The drive drum of a belt 1,120 mm wide turns on a through axle, 30 a year, in a palletizer working in dust. From the drum's middle, bearing units for 38.1 mm shafts sit at 630 mm on both sides and need 33 mm of shaft beyond their centres, the drum's end discs are welded on at 561 mm, and a 35 kg gearmotor with a 38.1 mm hollow shaft 170 mm long hangs on one end, centred at 770.6 mm, driving through a 10 x 8 x 36 mm key. It gives up to 177 Nm, its torque arm pushes back with 0.7 kN, 76 mm outside the bearing, and the belt pulls the drum with about 4 kN.

Bearings and gearmotor share one bore, so plain bright bar of 38.1 mm from end to end would suit them, but not the welds of the drum's discs. The axle is therefore 50 mm bright bar, left full to 600 mm on both sides of the drum's middle and turned to 38.1 mm h9 beyond. It is sawn to 1,531 mm and given one keyway. The shoulders stop 11 mm short of the bearings, whose own screws locate the axle.

The steel is S235 because the drum discs are welded straight to the axle. The bar allows it, and at 50 mm so do the welds:

- Each disc passes 2 kN, 69 mm from its bearing: 138 Nm over 12,270 mm³ is 11 MPa.
- The gearmotor's weight, 0.34 kN at 141 mm, and its arm's 0.7 kN at 76 mm add up to about 102 Nm: 19 MPa in the 38.1 mm end at the bearing beside it. In line with the belt's pull, that makes at worst 19 MPa at the nearby disc, with 7 MPa of shear from the 177 Nm.
- At the shoulder between them, 30 mm from the bearing, the 38.1 mm end bends with up to 160 Nm: 29 MPa, which the 2 mm corner radius about doubles. Turned S235 endures over 100 MPa.
- At 177 Nm the key pushes with 9.3 kN on 4.3 x 26 mm of keyway wall: 83 MPa.

The bending reverses at every turn, and the toe of a plain fillet weld endures only about 30 MPa of that. Plain 38.1 mm bar would see 43 MPa at the disc beside the gearmotor, 13 MPa over. The designer of the end discs is asked to bore this drum's two to 50.2 mm instead of 38.3 mm.

The driven end finishes flush with the hollow shaft. The free end runs 45 mm past its bearing's centre, 12 mm more than the unit needs.

CAD program (CadQuery, mm):

```python
"""Wide drive axle."""

import cadquery as cq

T13 = 12.7
T25 = 25.4
BELT_SIDE = (76.2, 101.6, T13)
SHAFT = 38.1
KEY = (10, 8, 5, 36)
PIVOT_L = 25.4
PIVOT_OUT = (PIVOT_L + T13) / 2  # from the frame's pad, which the torque arm's rubber bush is bolted to, to the arm's far face
GEAR_SIDE = 58
GROUPING = (1600, 1120, 630)
MIDDLE_D, MIDDLE_X, SHOULDER_R = 50, 600, 2  # the bar stays full where the drum's discs are welded on, and ends short of the bearings, which begin at 611
BELT_GEAR = BELT_SIDE[0] / 2 + T25 + PIVOT_OUT + GEAR_SIDE


def keyed_shaft(d, x0, x1, keys=(), key=KEY):
    """Round bar along X with keyways on top."""
    bar = cq.Workplane("YZ", origin=(x0, 0, 0)).circle(d / 2).extrude(x1 - x0)
    if keys:
        keyways = (
            cq.Workplane("XY", origin=(0, 0, d / 2 - key[2]))
            .pushPoints([(x, 0) for x in keys])
            .slot2D(key[3], key[0])
            .extrude(d)
        )
        bar = bar.cut(keyways)
    return bar


shaft = keyed_shaft(SHAFT, -GROUPING[2] - 45, GROUPING[2] + BELT_GEAR + 85, [GROUPING[2] + BELT_GEAR])
shaft = shaft.union(cq.Workplane("YZ").circle(MIDDLE_D / 2).extrude(MIDDLE_X, both=True))

# the inner corner of each shoulder
shaft = (
    shaft.edges("%CIRCLE")
    .filter(lambda e: abs(abs(e.Center().x) - MIDDLE_X) < 1 and e.radius() < MIDDLE_D / 2 - 1)
    .fillet(SHOULDER_R)
)

result = shaft
```
